We need a rod that travels with a hydraulic slide, shows its 73 mm stroke at a glance, and carries a spring yoke at its tail. Take the slide's pin axis as datum: a lug with a 14.1 mm bore holds the rod from 10 mm ahead to 4 mm behind it, with a set screw 3 mm ahead. The fixed shield edge against which the stroke is read lies 35 mm ahead when the slide is out and 108 mm ahead when it is in. The yoke seats 70 mm behind, on a 10 mm long M10 × 1 stud, and a fixed 6 mm guide rod passes through it up to 67 mm into this piece. Springs pull with 34 N. It works outdoors, and 12 are made a year.

The guide rod has to enter from the tail, so the piece is a tube: 14 mm outside and 9 mm inside, which leaves 1.5 mm round the guide. The load is only 34 N, so light 6061 tube is enough, turned to 212 mm.

To show the stroke, a row of 25 holes of 3 mm runs through one wall at a pitch of 4 mm, starting 7.5 mm from the front end. That end lies 142 mm ahead of the pin axis. With the slide in, seven holes stand beyond the shield's edge; with it out, all 25 do. Eighteen holes at 4 mm make 72 mm, so each hole counted is 4 mm of stroke.

The row stops well before the lug, and the set screw bears on plain wall. The tail is threaded M10 × 1 for 12 mm to take the yoke's stud. The front has 5 mm of the same thread.

The part in OpenSCAD (millimetres):

```openscad
// Drilled rod. Its front end is at z = 0 and its tail at z = 212; the slide's pin axis lies at z = 142.

$fn = 96;

EDGE = 0.5;
INDEX_D = 14;
INDEX_BORE = 9;
INDEX_LENGTH = 212;
INDEX_HOLE = 3;
INDEX_PITCH = 4;
INDEX_HOLES = 25;
INDEX_FIRST = 7.5;
INDEX_THREADS = [5, 12];
THREAD_D = 10;

nose = INDEX_THREADS[0];
tail = INDEX_LENGTH - INDEX_THREADS[1];

// Half section of the turned piece, with its outer corners chamfered.
module section() {
    polygon([
        [THREAD_D / 2, 0],
        [INDEX_D / 2 - EDGE, 0],
        [INDEX_D / 2, EDGE],
        [INDEX_D / 2, INDEX_LENGTH - EDGE],
        [INDEX_D / 2 - EDGE, INDEX_LENGTH],
        [THREAD_D / 2, INDEX_LENGTH],
        [THREAD_D / 2, tail],
        [INDEX_BORE / 2, tail],
        [INDEX_BORE / 2, nose],
        [THREAD_D / 2, nose]
    ]);
}

difference() {
    rotate_extrude() section();  // M10 x 1 at both ends

    // Index holes, through the +y wall only
    for (k = [0 : INDEX_HOLES - 1])
        translate([0, 0, INDEX_FIRST + k * INDEX_PITCH])
            rotate([-90, 0, 0])
                cylinder(d = INDEX_HOLE, h = INDEX_D);
}
```
